Hot air must not find its way back round a radiator. We need the wall that closes the gap round the core in a vehicle's engine bay, so that the fan blows mainly through the core.

Datum: the forward bulkhead's face and the top of the girder on which the wall stands; y aft, z up. The rear bulkhead is at y = 1,679 and the roof's underside at z = 1,070. The roof has an opening from y = 88 to 1,648; a cover lies over it at z = 1,078.

The core spans y = 458 to 1,338, up to z = 950, and is lifted in and out from above and one side. Two 76 mm exhaust pipes cross at (248, 550), rising 28°, and at (153, 633), rising 11°. They move with the engine. Oil hoses pass through a grommet for a 120 mm hole in 4 mm sheet at (1,488, 630).

One per vehicle, ten a year.

A flat frame does this, laser-cut from S235; the hose grommet sets the sheet at 4 mm. It is welded to girder, bulkheads and roof.

The core's opening is left open at the bottom, because the girder closes it there. It runs from y = 456 to 1,340 and up to z = 952, which leaves 2 mm round the core: enough to fit it, and little for air to leak through.

The roof opening would leave a slot 8 mm high above the wall. A tongue on the top edge fills it. The tongue stops 2 mm short of each end of the opening and 1 mm under the cover, so the cover still seats on the roof.

The exhaust holes are 100 mm across. That gives 12 mm at the pipes' sides. The steeper pipe cuts the wall as a taller oval, and about 5 mm is left above it for engine movement.

The model, in CadQuery:

```python
"""Radiator wall. Stands on the girder round the core, so that the air blown through the core does not come back round it.
Drawn flat: x runs aft, y up and the thickness along z; the brief's datum is at x = -748, y = 530"""

import cadquery as cq

PLATE = 8
BULKHEAD = 4
FLOOR_Z, SHELF_Z, ROOF_Z = 410, 1070, 1600
BAY_FRONT_Y = -748
BAY_REAR_Y = 935
GIRDER_X = 775
GIRDER_TOP = 530
POST_H = 110
BOSS_H = 25
DECK_Z, ROOF_TOP, HIGH_Z = FLOOR_Z + POST_H, ROOF_Z + PLATE, SHELF_Z + BOSS_H
PORTS = {  # holes for harness and hoses: across the wall, height and diameter
    "toe wall": (150, 560, 120), "front": (700, 1300, 90), "rear": (430, 1200, 90), "bilge hose": (-120, 1440, 90), "partition": (-500, 1000, 120), "oil tank": (740, 1160, 120)}
ENGINE_LID = (290, 120, 1420, 1560)  # opening: x, y, width, length
SHAFT_X, SHAFT_Z = 150, 760
CLUTCH_Y = -620
RADIATOR_Y = 150
RADIATOR_W = 880
RADIATOR_H = 960
MANIFOLD_X, MANIFOLD_Y, MANIFOLD_Z = 400, 400, 200  # where the exhaust leaves each bank, from the clutch flange
SILENCER_X = 1130
SILENCER_D = 220
EXHAUST_D = 76
EXHAUST_YS = (-500, -595)
SILENCER_Z = HIGH_Z + SILENCER_D / 2 + 6


def exhaust_corners(side):
    """From a bank's manifold forward, and then across and up to the silencer."""
    x, z, y = SHAFT_X + side * MANIFOLD_X, SHAFT_Z + MANIFOLD_Z, EXHAUST_YS[side < 0]
    return cq.Vector(x, CLUTCH_Y + MANIFOLD_Y, z), cq.Vector(x, y, z), cq.Vector(SILENCER_X - SILENCER_D / 2, y, SILENCER_Z)


front, rear, top = RADIATOR_Y - RADIATOR_W / 2 - 2, RADIATOR_Y + RADIATOR_W / 2 + 2, DECK_Z + RADIATOR_H + 2
tongue = [ENGINE_LID[1] + way * (ENGINE_LID[3] / 2 - 2) for way in (1, -1)]

exhausts = []
for side in (1, -1):
    _, a, b = exhaust_corners(side)
    exhausts.append((a.y, round(a.z + (b.z - a.z) * (GIRDER_X - a.x) / (b.x - a.x))))

wall = (
    cq.Workplane("XY")
    .polyline([
        (BAY_FRONT_Y, GIRDER_TOP), (front, GIRDER_TOP), (front, top), (rear, top), (rear, GIRDER_TOP), (BAY_REAR_Y - BULKHEAD, GIRDER_TOP),
        (BAY_REAR_Y - BULKHEAD, ROOF_Z), (tongue[0], ROOF_Z), (tongue[0], ROOF_TOP - 1), (tongue[1], ROOF_TOP - 1), (tongue[1], ROOF_Z), (BAY_FRONT_Y, ROOF_Z)])
    .close()
    .extrude(BULKHEAD)
)
holes = (
    cq.Workplane("XY")
    .pushPoints(exhausts)
    .circle((EXHAUST_D + 24) / 2)
    .pushPoints([PORTS["oil tank"][:2]])
    .circle(PORTS["oil tank"][2] / 2)
    .extrude(BULKHEAD)
)

result = wall.cut(holes)
```
